Two electromagnets hold the hood of a film sealer shut, and each pulls with 250 N on a steel disc, 40 mm in diameter, that hangs from the hood on this part; 600 are needed a year. With the hood shut and the centre of the magnet's pole face as datum, the disc and a rubber pad fill the height up to 9.5 mm, a 10 mm sleeve with a 16 mm head hangs the disc on the axis and must be free to tilt a little, and the hood's front tube has its face 22 mm to the rear, from 19 to 49 mm up. That tube holds two M5 nuts, 11 mm to either side of the axis and 36 mm up, and the disc's height must be adjustable by 1.5 mm up and down, because it sets how far a sealing wire sinks into the hood's sponge.

The bracket carries the magnet's pull back to the tube and sets the hood's closed height. An angle does this with one bend, laser cut from 3 mm mild steel, folded and chrome plated.

It is 40 mm wide, as the disc is, and its foot ends in a half round over the disc, so no corner points at the operator. The 11 mm hole leaves the sleeve 0.5 mm all round to tilt. Two upright slots, 5.5 mm wide with 3 mm between their end centres, give the adjustment of 1.5 mm each way.

The pull bends the upright just above the fold: 250 N x 20.5 mm / (40 x 3² / 6) = 85 MPa, well under the yield of 235. In 2 mm sheet it would be 197 MPa, too near yield for a part that is loaded at every pack.

The part in build123d (millimetres):

```python
"""Armature bracket. Its slots set how deep the wire sinks into the sponge.

The origin is on the disc's axis at the underside of the foot, 9.5 above the magnet's pole face; y runs to the rear and z up.
"""

import math
from build123d import *

X, Y, Z = Vector(1, 0, 0), Vector(0, 1, 0), Vector(0, 0, 1)
SIDES = (-1, 1)
CLEAR = {3: 3.4, 4: 4.5, 5: 5.5, 6: 6.6, 8: 9, 10: 11}
DECK = 850
HOOD_Y = (40, 562)
MAGNET_D = 40
MAGNET_H = 32
MAGNET_Y = 18
ARMATURE_T = 6
ARMATURE_BRACKET_T = 3
ARMATURE_SCREW_SPAN = 22
ARMATURE_SCREW_Z = 918
ARMATURE_PAD_SQUEEZED = 3.5
ARMATURE_SLEEVE_D = 10
ARMATURE_SETTING = 1.5
ARMATURE_BRACKET_Z = DECK + MAGNET_H + ARMATURE_T + ARMATURE_PAD_SQUEEZED


def outline(*corners):
    """A closed outline through corners (u, v), or (u, v, radius) where it is rounded."""
    points = [Vector(*corner[:2]) for corner in corners]
    edges, ends = [], []
    for k, corner in enumerate(corners):
        here, radius = points[k], sum(corner[2:])
        back, on = (points[k - 1] - here).normalized(), (points[(k + 1) % len(points)] - here).normalized()
        half = math.radians(back.get_angle(on)) / 2
        ends.append([here + way * radius / math.tan(half) for way in (back, on)])
        if radius:
            crown = here + (back + on).normalized() * radius * (1 / math.sin(half) - 1)
            edges.append(Edge.make_three_point_arc(ends[k][0], crown, ends[k][1]))
    edges += [Edge.make_line(a[1], b[0]) for a, b in zip(ends, ends[1:] + ends[:1]) if (b[0] - a[1]).length > 1e-6]
    face = Face(Wire(edges))
    return face if face.normal_at().Z > 0 else -face


def folded(t, *corners):
    """The section of sheet that lies to the left of a line of corners. Bends have an inner radius of t, or the corner's third number."""
    points = [Vector(*corner[:2]) for corner in corners]
    lefts = [Z.cross(b - a).normalized() for a, b in zip(points, points[1:])]
    near, far = [], []
    for corner, here, before, after in zip(corners, points, lefts[:1] + lefts, lefts + lefts[-1:]):
        across = here + (before + after) * t / (1 + before.dot(after))
        inner, turn = sum(corner[2:]) or t, before.cross(after).Z
        radii = (0, 0) if abs(turn) < 1e-9 else (inner + t, inner) if turn > 0 else (inner, inner + t)
        near.append((here.X, here.Y, radii[0]))
        far.append((across.X, across.Y, radii[1]))
    return outline(*near, *reversed(far))


def panel(u0, u1, v0, v1, radius=0):
    """A rectangle between limits."""
    return outline((u0, v0, radius), (u1, v0, radius), (u1, v1, radius), (u0, v1, radius))


def slot(start, end, width):
    """A round-ended slot between two centres."""
    run = Vector(*end) - Vector(*start)
    along = Pos(*start) * Rot(0, 0, math.degrees(math.atan2(run.Y, run.X)))
    return along * panel(-width / 2, run.length + width / 2, -width / 2, width / 2, width / 2)


def prism(sketch, axis, start, end, mode=Mode.ADD):
    plane = Plane.YZ if axis == X else Plane.XZ if axis == Y else Plane.XY
    low, high = sorted((start, end))
    add(extrude(Pos(axis * low) * plane.location * sketch, high - low, dir=axis, mode=Mode.PRIVATE), mode=mode)


def cut(sketch, axis, start, end):
    prism(sketch, axis, start, end, Mode.SUBTRACT)


def rounds(d, axis, start, end, centres=((0, 0),), mode=Mode.ADD):
    with BuildSketch() as circles:
        with Locations(*centres):
            Circle(d / 2)
    prism(circles.sketch, axis, start, end, mode)


def holes(d, axis, start, end, centres=((0, 0),)):
    rounds(d, axis, start, end, centres, Mode.SUBTRACT)


t, half, back = ARMATURE_BRACKET_T, MAGNET_D / 2, HOOD_Y[0] - MAGNET_Y
screws = ARMATURE_SCREW_Z - ARMATURE_BRACKET_Z
with BuildPart() as p:
    prism(folded(t, (0, 0), (back, 0), (back, screws + 11)), X, -half, half)
    prism(outline((-half, 0), (-half, -half, half), (half, -half, half), (half, 0)), Z, 0, t)
    holes(CLEAR[ARMATURE_SLEEVE_D], Z, 0, t)
    with GridLocations(ARMATURE_SCREW_SPAN, 0, 2, 1):
        cut(slot(*[(0, screws + s * ARMATURE_SETTING) for s in SIDES], CLEAR[5]), Y, back - t, back)

result = p.part
```
